Technicians reach a robot's battery and boards through an opening in the back of its bell-shaped plastic skirt. Design the cover.

- The skirt is close to round. Its outside radius is 279 mm at 180 mm above the floor, 259 mm at 310, 236 mm at 445 and 218 mm at 533, on a smooth curve.
- The opening is 206 mm wide and 296 mm high, centred 370 mm above the floor, with 8 mm corners.
- The skirt has M4 threads 255 mm up, 25° to either side of the rear centre line, and 485 mm up, 30° to either side.
- The skirt is moulded, and its size scatters by a millimetre or so.
- Chairs knock the cover, and it is wiped with kitchen cleaners. It must match the skirt's white paint.
- Yearly need: 200. Tooling should be cheap.

A flush cover would need a recess in the skirt and a close gap all round, which a scattering moulding cannot hold. This one lies on the outside and follows the skirt's curve.

It measures 250 by 340 mm and overlaps the opening by 22 mm on every side. That hides the cut edge and leaves room for the four screws, about 10 mm outside the opening. Corners are rounded to 30 mm.

ABS sheet formed over a single tool suits 200 a year. The cover is a shallow piece of a bell: even at its narrow top its sides turn only about 35° from the back, so it lifts straight off the tool. It is then trimmed by router, drilled and painted.

The wall is 2.5 mm. The holes are 5 mm for M4 screws, which takes up small shifts between formed cover and moulded skirt.

The part in CadQuery (millimetres):

```python
"""Hatch."""

import cadquery as cq
from math import cos, exp, hypot, pi, radians, sin

SKIRT_ROWS = [(z, x - a, x + a, -b, b, x, 2, 0) for z, x, a, b in [
    (60, 2, 295, 295), (180, 1, 279, 279), (310, 0, 259, 259), (445, -1, 236, 236), (533, -3, 217, 218),
    (621, -7, 193, 196), (700, -10, 167, 173), (770, -12, 141, 151), (827, -14, 118, 131), (875, -16, 101, 116)]]
HATCH_W = 250
HATCH_H = 340
HATCH_R = 30
HATCH_Z = 370
HATCH_T = 2.5
HATCH_SCREWS = [(z, 180 + side * angle) for z, angle in ((255, 25), (485, 30)) for side in (1, -1)]
CLEAR = {4: 4.5, 5: 5.5, 6: 6.6, 8: 9}


def row_at(rows, s):
    """The row at the running index s, on curves that pass through the rows without overshoot."""
    steps = [hypot(b[0] - a[0], max(abs(v - u) for u, v in zip(a[1:5], b[1:5]))) for a, b in zip(rows, rows[1:])]
    rates = [[(v - u) / h for u, v in zip(a, b)] for a, b, h in zip(rows, rows[1:], steps)]
    inner = [[2 * p * q / (p + q) if p * q > 0 else 0 for p, q in zip(a, b)] for a, b in zip(rates, rates[1:])]
    slopes = [rates[0], *inner, rates[-1]]
    k = min(max(int(s), 0), len(steps) - 1)
    t, h = s - k, steps[k]
    return [(1 + 2 * t) * (1 - t) ** 2 * a + t * (1 - t) ** 2 * h * p + t * t * (3 - 2 * t) * b + t * t * (t - 1) * h * q
            for a, b, p, q in zip(rows[k], rows[k + 1], slopes[k], slopes[k + 1])]


def row_point(row, turn):
    """A point of the row's oval, so many radians round from its front."""
    level, back, front, right, left, mid, fullness, dip = row
    r = (abs(cos(turn)) ** fullness + abs(sin(turn)) ** fullness) ** (-1 / fullness)
    along, across = r * cos(turn), r * sin(turn)
    depth = front - mid - dip * exp(-(4 * across) ** 2) if along > 0 else mid - back
    return cq.Vector(mid + depth * along, (left + right + (left - right) * across) / 2, level)


def skin_points(rows, s, turns):
    """Points of the skin with their outward normals."""
    below, row, above = (row_at(rows, s + step) for step in (-0.01, 0, 0.01))
    for t in turns:
        around, up = row_point(row, t + 0.01) - row_point(row, t - 0.01), row_point(above, t) - row_point(below, t)
        yield row_point(row, t), around.cross(up).normalized()


def skin(rows, inset=0, points=24, per_row=2):
    """The solid lofted through the rows, or what lies inset below its surface."""
    last, sections = per_row * (len(rows) - 1), []
    for k in range(last + 1):
        ring = [p - n * inset for p, n in skin_points(rows, k / per_row, [pi / 2 + 2 * pi * i / points for i in range(points)])]
        if k in (0, last):
            level = sum(p.z for p in ring) / points
            ring = [cq.Vector(p.x, p.y, level) for p in ring]
        edge = cq.Edge.makeSpline(ring, periodic=True, parameters=list(range(points + 1)))
        sections.append(cq.Wire.assembleEdges([edge]))
    return cq.Solid.makeLoft(sections)


def on_skirt(z, angle):
    """The place on the skirt at this height, so many degrees round from the front."""
    low, high = 0, len(SKIRT_ROWS) - 1
    while high - low > 1e-7:
        s = (low + high) / 2
        low, high = (s, high) if row_at(SKIRT_ROWS, s)[0] < z else (low, s)
    (point, normal), = skin_points(SKIRT_ROWS, low, [radians(angle)])
    return cq.Plane(origin=point, xDir=cq.Vector(0, 0, 1).cross(normal), normal=normal)


def hatch_prism():
    """A bar of rounded section that runs out through the back of the skirt."""
    return (
        cq.Workplane("YZ", origin=(0, 0, HATCH_Z))
        .rect(HATCH_W, HATCH_H)
        .extrude(-320)
        .edges("|X")
        .fillet(HATCH_R)
    )


def drill(body, places, d, depth):
    """Holes in the body, to depth on both sides of each place."""
    for place in places:
        body = body.cut(cq.Workplane(place).circle(d / 2).extrude(depth, both=True))
    return body


def hatch_screws():
    return [on_skirt(*p) for p in HATCH_SCREWS]


hatch = (
    cq.Workplane(obj=skin(SKIRT_ROWS, -HATCH_T, 32))
    .intersect(hatch_prism())
    .cut(cq.Workplane(obj=skin(SKIRT_ROWS, 0, 32)))
)
hatch = drill(hatch, hatch_screws(), CLEAR[4] + 0.5, 6)

result = hatch
```
